A free-standing robot has a column on a ballast plate, and its stretched arms try to tip it forward. This part lies between plate and column, and adds weight against the arms.

- Datum: the ballast plate's centre; y points to the rear. The plate is 560 mm square.
- The column's foot, 236 x 180 mm, is centred at y = 22 and must stand 25 mm above the plate.
- Eight M8 screws pass from the foot into the plate at x = ±100, y = -35, 3, 41 and 79.
- Cables rise through a 60 mm hole in the plate at y = 22 into the foot's 156 x 130 mm opening.
- Two hexagon posts, 7 mm across flats, stand at x = ±185, y = 185.
- A cover leaves 30 mm of height, and 275 mm to each side and to the rear.
- Weight: at least 18 kg, as far to the rear as possible.
- The column brings up to 400 N m of tipping moment.
- 200 a year, indoors.

Height is fixed at 25 mm, so only the outline can place the weight. Under the foot I keep a frame 232 mm wide, just inside the foot's edge. Behind y = 100 it widens to a tail of 504 mm that runs to y = 268, 7 mm short of the cover's limit. That gives about 102,000 mm² x 25 mm of steel, or 20 kg, with its centre about 153 mm behind the datum.

Mild steel S235 plate is dense and cuts well by laser. The cable opening repeats the foot's 156 x 130 mm, so no ledge catches a cable. All outline corners have a 14 mm radius.

The eight 9 mm screw holes are narrow for a 25 mm plate, so they are drilled in a jig instead of cut by the laser. Two 12 mm holes clear the posts, which measure 8.1 mm over their corners. The moment only presses this piece between its neighbours, so strength decides nothing. Powder coating protects it.

The part in FreeCAD (millimetres):

```python
"""Riser. A frame between ballast and foot, as high as the cover needs. Its tail weighs against the arms."""

import FreeCAD as App
import Part
from FreeCAD import Vector

SKIRT_POST_AT = 185
COLUMN_W = 170
COLUMN_D = 150
COLUMN_Y = 22
FOOT_W = 236
FOOT_D = 180
FOOT_R = 14
FOOT_SCREW_X, FOOT_SCREW_PITCH = 100, 38
FOOT_WAY = COLUMN_W - 14, COLUMN_D - 20  # the opening through foot and riser
RISER_T = 25
RISER_TAIL_W = 504
RISER_TAIL_Y = (100, 268)
POST_WAY = 12
CLEARANCE = {2.5: 2.9, 3: 3.4, 4: 4.5, 5: 5.5, 6: 6.6, 8: 9}


def corners(x, y):
    return [(-x, -y), (x, -y), (x, y), (-x, y)]


def outline(points, radius):
    wire = Part.makePolygon([Vector(x, y, 0) for x, y in [*points, points[0]]])
    solid = Part.Face(wire).extrude(Vector(0, 0, RISER_T))
    upright = [e for e in solid.Edges if e.BoundBox.ZLength > RISER_T / 2]
    return solid.makeFillet(radius, upright)


FOOT_SCREWS = [(side * FOOT_SCREW_X, COLUMN_Y + k * FOOT_SCREW_PITCH) for side in (1, -1) for k in (-1.5, -0.5, 0.5, 1.5)]
SKIRT_POSTS = corners(SKIRT_POST_AT, SKIRT_POST_AT)
RISER_HOLES = [(CLEARANCE[8], FOOT_SCREWS), (POST_WAY, SKIRT_POSTS[2:])]

half, tail, front, (neck, rear) = FOOT_W / 2 - 2, RISER_TAIL_W / 2, COLUMN_Y - FOOT_D / 2 + 2, RISER_TAIL_Y
right = [(half, front), (half, neck), (tail, neck), (tail, rear)]
riser = outline([*right, *[(-x, y) for x, y in reversed(right)]], FOOT_R)

well = outline([(x, COLUMN_Y + y) for x, y in corners(FOOT_WAY[0] / 2, FOOT_WAY[1] / 2)], FOOT_R)
holes = [Part.makeCylinder(d / 2, RISER_T, Vector(x, y, 0)) for d, points in RISER_HOLES for x, y in points]
riser = riser.cut([well, *holes])

result = riser
Part.show(result)
```
